- Lid for the filler neck of a clean-water tank. It keeps dust out and is lifted off by hand, often with gloves, to pour water in.
- Datum: the neck's top edge.
- Neck: opening 104.6 × 84.6 mm at the edge, a little wider below; outside 109.5 × 89.5 mm. Corners are rounded to about 15 mm outside.
- The cabinet's top lies 1.5 mm below the edge. Its cut-out round the neck is 112 × 92 mm, and the gap should be hidden.
- Free height above: 50 mm.
- No pressure: the tank breathes through a pipe of its own.
- Distilled water, room temperature to warm.
- Quantity: 1,500 a year.

The lid has to find its place by itself and come off with two fingers. It is moulded in one piece in PP, which distilled water does not attack.

- The plate is 118 × 98 mm and 2.5 mm thick. It covers the 112 × 92 mm cut-out by 3 mm on every side and rests on the neck's edge.
- A skirt underneath, 103.6 × 83.6 mm and 8 mm deep, drops into the opening with 0.5 mm of play each side. That locates the lid without gripping, so it lifts by its weight alone.
- The skirt is a hollow wall of about 2 mm, close to the plate's thickness, so the moulding cools evenly. Only where it meets the plate, 2.1 mm thick, is there more material to cool: expect a faint sink line above it, in sight on the plate's top. It harms only the looks; a skirt of about 1.5 mm at the root would avoid it.
- A rib on top, 60 mm long and 12 mm high, is the grip. It is 2.6 mm thick at the root, slightly more than the plate; only about 1.5 mm would keep the face below it flat, so expect a sink mark there. It lies inside the skirt, out of sight, and does no harm.
- All upright faces have 1° of draft, and there are no undercuts, so a simple two-part mould will do.

The model, in FreeCAD:

```python
"""Tank lid."""

import math

import FreeCAD as App
import Part
from FreeCAD import Vector

TANK_WALL = 2.5
TANK_R = 15
NECK = (110, 90)
TAPER = math.tan(math.radians(1))


def rounded_rectangle(width, height, radius, z):
    x, y = width / 2, height / 2
    cx, cy = x - radius, y - radius
    d = radius * math.sqrt(0.5)
    edges = [
        Part.LineSegment(Vector(-cx, -y, z), Vector(cx, -y, z)),
        Part.Arc(Vector(cx, -y, z), Vector(cx + d, -cy - d, z), Vector(x, -cy, z)),
        Part.LineSegment(Vector(x, -cy, z), Vector(x, cy, z)),
        Part.Arc(Vector(x, cy, z), Vector(cx + d, cy + d, z), Vector(cx, y, z)),
        Part.LineSegment(Vector(cx, y, z), Vector(-cx, y, z)),
        Part.Arc(Vector(-cx, y, z), Vector(-cx - d, cy + d, z), Vector(-x, cy, z)),
        Part.LineSegment(Vector(-x, cy, z), Vector(-x, -cy, z)),
        Part.Arc(Vector(-x, -cy, z), Vector(-cx - d, -cy - d, z), Vector(-cx, -y, z)),
    ]
    return Part.Wire([e.toShape() for e in edges])


def slot(length, width, z):
    x, r = length / 2, width / 2
    c = x - r
    edges = [
        Part.LineSegment(Vector(-c, -r, z), Vector(c, -r, z)),
        Part.Arc(Vector(c, -r, z), Vector(x, 0, z), Vector(c, r, z)),
        Part.LineSegment(Vector(c, r, z), Vector(-c, r, z)),
        Part.Arc(Vector(-c, r, z), Vector(-x, 0, z), Vector(-c, -r, z)),
    ]
    return Part.Wire([e.toShape() for e in edges])


def neck(inset, z, high):
    def outline(inset, z):
        return rounded_rectangle(NECK[0] - 2 * inset, NECK[1] - 2 * inset, TANK_R - inset, z)

    end_inset = inset + abs(high) * TAPER
    return Part.makeLoft([outline(inset, z), outline(end_inset, z + high)], True, True)


def lid_body():
    plate = neck(-4, 0, TANK_WALL)
    high = 12
    draft = 2 * high * TAPER
    grip = Part.makeLoft(
        [slot(60, 2.6, TANK_WALL), slot(60 - draft, 2.6 - draft, TANK_WALL + high)],
        True,
        True,
    )
    return plate.fuse(grip)


part = neck(3.2, 0, -8)
part = part.cut(neck(5.2, -8, 8))
part = part.fuse(lid_body()).removeSplitter()

result = part
Part.show(result)
```
